We need the housing that closes the shoulder gear of a milling robot and carries its two drives.

Datum: the arm's machined rim, 341 to 370 mm from the shoulder axis, tapped to suit. Heights run outward from it.
- The ring gear is 667 mm across its tips and lies at 32 to 96 mm.
- Two pinions, 137 mm across, stand 390 mm above and below the axis. Their end bearings, 72 mm outside and 22 mm wide, lie at 8 to 30 mm.
- Two reducers mount at 240 mm. Each has a 270 mm pilot, 55 mm deep, and a 350 mm flange cut to 300 mm across flats, drilled for M12 on a 316 mm circle.
- Two 18 mm motor leads come out near the axis.

Peak joint torque is 48.5 kNm. Chips and coolant outside, grease inside. Forty a year.

The case must hold two pinions in line with a gear while 48.5 kNm tries to turn it on the arm. Its shape is a round dish with two deep housings. Ductile iron, cast in sand with cores, gives that in one piece at forty a year. Only the joint face, the reducer seats and the bearing seats need milling.

The dish is 114 mm deep with a 14 mm roof, which leaves 4 mm above the gear. Each stepped housing carries the reducer's pilot and the pinion's end bearing in the same casting, so the pinion is held at both ends.

Sixteen M10 screws on a 708 mm circle grip about 16 × 45 kN × 0.12 × 0.354 m = 31 kNm. Two 16 mm dowels, 711 mm apart, take the remaining 17.5 kNm at about 25 kN each.

Two 68 mm openings in the roof take split cable entries. A plug in the rim opens onto the gear for greasing.

The part in FreeCAD (millimetres):

```python
"""Shoulder gear case. z runs outward from the arm's middle plane, so the brief's datum, the arm's rim, lies at z = 425; y points down."""

import math
import FreeCAD as App
import Part
from FreeCAD import Vector

PITCH = {5: 0.8, 6: 1, 12: 1.75}
STOCK = 4
LEAD_IN = 0.8
DRAFT = 1.2
NOSE_SEAT_FIT = 0.03
SLOPE = math.tan(math.radians(DRAFT))
CENTRE = ((0, 0),)
Z = Vector(0, 0, 1)
FLANGE_ANGLES = (42, 57, 72, 108, 123, 138)
OPEN_ANGLES = (90, *FLANGE_ANGLES[3:], -90, *(-angle for angle in FLANGE_ANGLES))  # those that an angle head leaves free
BELL_RIB, BELL_RIB_WIDTH = ((90, -2), (174, -2), (190, -100, 60), (190, -160, 10), (90, -230)), 24  # along the top of the shoulder's upper housing
CASE_FLOOR = 28
CASE_WALL = 14
CASE_ANGLES = tuple(first + 15 * k for first in (7.5, 127.5) for k in range(4))
RADIUS = 370
CHAMBER = 341
FACE = 425
MOUNT = 665
GEAR_WIDTH = 64
CENTRES = 6 * (110 + 20) / 2
PINION_TIP = 6 * (20 + 2 + 2 * 0.4)
LID = FACE + CASE_FLOOR + 4 + GEAR_WIDTH + 4 + CASE_WALL
CASE_GLANDS = ((55, -50), (-55, 50))
PLUG_THREAD = 24
FINE_PITCH = 1.5
ENTRY_HOLE = 68


def polar(radius, angle):
    return radius * math.cos(math.radians(angle)), radius * math.sin(math.radians(angle))


def fan(circle, *angles):
    return tuple(polar(circle / 2, side * angle) for side in (1, -1) for angle in angles)


def outline(corners):
    """A polygon of (x, z) corners; a corner's third number is its radius, or if negative its chamfer."""
    points = [Vector(corner[0], 0, corner[1]) for corner in corners]
    ends, bends = [], []
    for k, corner in enumerate(corners):
        point = points[k]
        if len(corner) == 2:
            ends.append((point, point))
            bends.append([])
            continue
        size = corner[2]
        back = (points[k - 1] - point).normalize()
        ahead = (points[(k + 1) % len(points)] - point).normalize()
        half = back.getAngle(ahead) / 2
        reach = size / math.tan(half) if size > 0 else -size
        start, end = point + back * reach, point + ahead * reach
        ends.append((start, end))
        if size > 0:
            middle = point + (back + ahead).normalize() * (size / math.sin(half) - size)
            bends.append([Part.Arc(start, middle, end).toShape()])
        else:
            bends.append([Part.makeLine(start, end)])
    edges = []
    for k, bend in enumerate(bends):
        edges += [Part.makeLine(ends[k - 1][1], ends[k][0]), *bend]
    return Part.Face(Part.Wire(edges))


def spun(corners, start=0):
    """The outline of (radius, z) corners, revolved about z; the seam lies at the angle start."""
    return outline(corners).revolve(Vector(), Z, 360).rotated(Vector(), Z, start)


def threaded(size, depth, pitch=0, mouth=0):
    """The tool for a tapped hole, which runs down from z = 0."""
    pitch = pitch or PITCH[size]
    wide, r = size / 2, round(size - pitch, 1) / 2
    bottom = math.ceil(depth + 3 * pitch)
    corners = [(0, 0.5), (wide, 0.5)]
    if mouth:
        corners = [(0, 0.5), (mouth / 2 + 0.5, 0.5), (wide, wide - mouth / 2)]
    return spun([*corners, (wide, -depth), (r, -depth), (r, -bottom), (0, -bottom - 0.6 * r)])


def placed(tool, at, spots):
    return [tool.transformed((at * App.Placement(Vector(x, y, 0), App.Rotation())).toMatrix()) for x, y in spots]


def up(z):
    return App.Placement(Vector(0, 0, z), App.Rotation())


# The case and the stepped housings under the reducers
body = spun([(0, FACE), (RADIUS - SLOPE * STOCK, FACE), (RADIUS - SLOPE * (LID - FACE + STOCK), LID, 4), (0, LID)], -90)
flange = spun([(0, 0), (175, 0), (175, -45, -3), (165, -45, -3), (165, -120, -3), (0, -120)])
flange = flange.common(Part.makeBox(300, 400, 140, Vector(-150, -200, -130)))
barrel = spun([(0, -120), (143, -120), (140, -123), (140, -146, -3), (95, -146, -3), (95, FACE - MOUNT), (0, FACE - MOUNT)], -90)
rib = outline(BELL_RIB).extrude(Vector(0, BELL_RIB_WIDTH, 0))
rib = rib.translated(Vector(0, -BELL_RIB_WIDTH / 2, 0)).rotated(Vector(), Z, -90)

bells = [shape.translated(Vector(0, side * CENTRES, MOUNT)) for side in (1, -1) for shape in (flange, barrel)]
bells.append(rib.translated(Vector(0, -CENTRES, MOUNT)))
body = body.multiFuse(bells).removeSplitter()

# The room for the gears, with the seats of the reducers and of the bearings that carry the pinions' noses
roof = LID - CASE_WALL
chamber = spun([(0, FACE - 20), (CHAMBER, FACE - 20), (CHAMBER, roof, -3), (0, roof)], -90)
pilot = 270 / 2
narrow = PINION_TIP / 2 + 5
floor = FACE + CASE_FLOOR - MOUNT
nose = (72 - NOSE_SEAT_FIT) / 2
bell_room = [
    (0, 1), (pilot + LEAD_IN + 1, 1), (pilot, -LEAD_IN), (pilot, -56),
    (pilot - STOCK, -56), (pilot - STOCK, -57), (119, -57), (119, -106),
    (narrow, -121), (narrow, floor, -3), (nose, floor), (nose, floor - 20),
    (32.5, floor - 20), (32.5, floor - 23), (0, floor - 23),
]
rooms = [spun(bell_room, -90 * side).translated(Vector(0, side * CENTRES, MOUNT)) for side in (1, -1)]
rooms += [Part.makeCylinder(ENTRY_HOLE / 2, CASE_WALL + 15, Vector(x, y, roof - 5)) for x, y in CASE_GLANDS]
case = body.cut(chamber.multiFuse(rooms)).removeSplitter()

# M6 holes by which a large piece is screwed to the machine's table; grub screws close those that lead outside
tools = placed(threaded(6, CASE_WALL + 3), up(LID), fan(2 * CHAMBER - 70, 12, 36, 144, 168))

# Case screws, counterbored
through = LID - FACE
sink = through - 92
case_hole = spun([(0, 0.5), (8.75, 0.5), (8.75, -sink), (5.5, -sink), (5.5, -through - 1), (0, -through - 4.3)])
tools += placed(case_hole, up(LID), fan(708, *CASE_ANGLES))

# Drive dowels
dowel_circle = RADIUS + CHAMBER
tools += [Part.makeCylinder(8, 22.5, Vector(side * dowel_circle / 2, 0, FACE - 0.5)) for side in (1, -1)]

# Reducer screws
reducer_hole = threaded(12, 24)
for side, angle in ((1, 180), (-1, 0)):
    mount = App.Placement(Vector(0, side * CENTRES, MOUNT), App.Rotation(Z, angle))
    tools += placed(reducer_hole, mount, [polar(158, a) for a in OPEN_ANGLES])

# Plug
case_plug = App.Placement(Vector(RADIUS - 1, 0, LID - 54), App.Rotation(Vector(0, 1, 0), 90))
tools += placed(threaded(PLUG_THREAD, 32, FINE_PITCH, mouth=35), case_plug, CENTRE)

# Entry flanges
entry_hole = threaded(5, 12)
for x, y in CASE_GLANDS:
    tools += placed(entry_hole, up(LID), [(x + i, y + k) for i in (-36, 36) for k in (-36, 36)])

result = case.cut(tools)
Part.show(result)
```
